Two of these hold a 10.5 kg vacuum trap above the floor, one at each side. Positions in mm from the centre of the trap's flat underside, x outward, z up.

- Fixing: M5 threads in the underside at (59, ±30).
- Feet: M10 studs stand upright at (91, ±75). Each runs in a nut, 16 across flats, welded under a seat whose lower face is at z = −44.5. Lock nuts go on top.
- Closure screws at (67.9, ±67.9) and (92.7, ±24.8) are driven from below with a 13 mm bit holder, and their heads reach z = −1.2.
- Water couplings hang inside x = 44.
- Worst load: the trap rocks on two feet, 52 N on each.
- Indoors, wiped with water.
- 400 a year.

One folded strip of 304 sheet, 2.5 mm thick, does the whole job: a top flange under the trap, an upright web and two tabs for the feet. Laser cutting and two folds need no tooling.

The closure screws place the web. Its inner face is at x = 75, 7.1 mm from the nearest screw axis, so the bit holder's 6.5 mm radius passes. The tabs are 40 mm long and sit only at the ends, which leaves the way open to the screws at y = ±24.8. Beyond the 80 mm top flange the web starts 10.5 mm lower.

Strength is ample. A foot 13.5 mm from the web bends its tab with 52 × 13.5 / (40 × 2.5² / 6) = 17 MPa.

Holes are 5.5 mm for the M5 screws and 11 mm for the studs. Inside bend radii equal the sheet's thickness.

The model, in FreeCAD:

```python
"""Leg bracket. Here x = 0 is the web's inner face, 75 mm out from the trap's centre; z = 0 is the trap's underside."""

import FreeCAD as App
import Part
from FreeCAD import Vector

LEG_T, LEG_H, LEG_L, LEG_X = 2.5, 44.5, 190, 75
LEG_TOP_W, LEG_TOP_L, LEG_TAB_W, LEG_TAB_L = 23.5, 80, 29.5, 40
LEG_NOTCH, LEG_CORNER, TAB_CORNER = 10.5, 10, 5
LEG_SCREW_X = 59
LEG_SCREW_Y = 30
LEG_HOLE = 5.5
FOOT_X, FOOT_Y, FOOT_HOLE = 91, 75, 11


def prism(points, direction):
    """A closed outline extruded along a direction."""
    return Part.Face(Part.makePolygon(points + points[:1])).extrude(direction)


def round_bends(shape, bends, radius):
    """Round the edges along Y whose middles are at the given (x, z)."""
    middles = [Vector(x, 0, z) for x, z in bends]
    edges = [e for e in shape.Edges if any(e.CenterOfMass.distanceToPoint(m) < 0.001 for m in middles)]
    return shape.makeFillet(radius, edges)


# The section of the bent sheet; the inside radius is one thickness
section = [(-LEG_TOP_W, 0), (LEG_T, 0), (LEG_T, LEG_T - LEG_H), (LEG_TAB_W, LEG_T - LEG_H),
           (LEG_TAB_W, -LEG_H), (0, -LEG_H), (0, -LEG_T), (-LEG_TOP_W, -LEG_T)]
leg = prism([Vector(x, -LEG_L / 2, z) for x, z in section], Vector(0, LEG_L, 0))
leg = round_bends(leg, [(0, -LEG_T), (LEG_T, LEG_T - LEG_H)], LEG_T)
leg = round_bends(leg, [(LEG_T, 0), (0, -LEG_H)], 2 * LEG_T)

# The outline seen along X, one half and its mirror image
side = [(LEG_L / 2 - LEG_TAB_L, LEG_NOTCH - LEG_H), (LEG_L / 2 - LEG_TAB_L, -LEG_H), (LEG_L / 2, -LEG_H),
        (LEG_L / 2, -LEG_NOTCH - LEG_CORNER), (LEG_L / 2 - LEG_CORNER, -LEG_NOTCH), (LEG_TOP_L / 2, -LEG_NOTCH), (LEG_TOP_L / 2, 0)]
side += [(-y, z) for y, z in reversed(side)]
leg = leg.common(prism([Vector(-LEG_TAB_W, y, z) for y, z in side], Vector(2 * LEG_TAB_W, 0, 0)))

# The upright edges at the free ends of the top and the tabs
corners = [e for e in leg.Edges
           if abs(e.Length - LEG_T) < 0.001
           and min(abs(e.CenterOfMass.x + LEG_TOP_W), abs(e.CenterOfMass.x - LEG_TAB_W)) < 0.001]
leg = leg.makeChamfer(TAB_CORNER, corners)

holes = []
for x, y, diameter in [(LEG_SCREW_X - LEG_X, LEG_SCREW_Y, LEG_HOLE), (FOOT_X - LEG_X, FOOT_Y, FOOT_HOLE)]:
    for side_y in (-y, y):
        holes.append(Part.makeCylinder(diameter / 2, LEG_H + 2, Vector(x, side_y, -LEG_H - 1)))

result = leg.cut(holes)
Part.show(result)
```
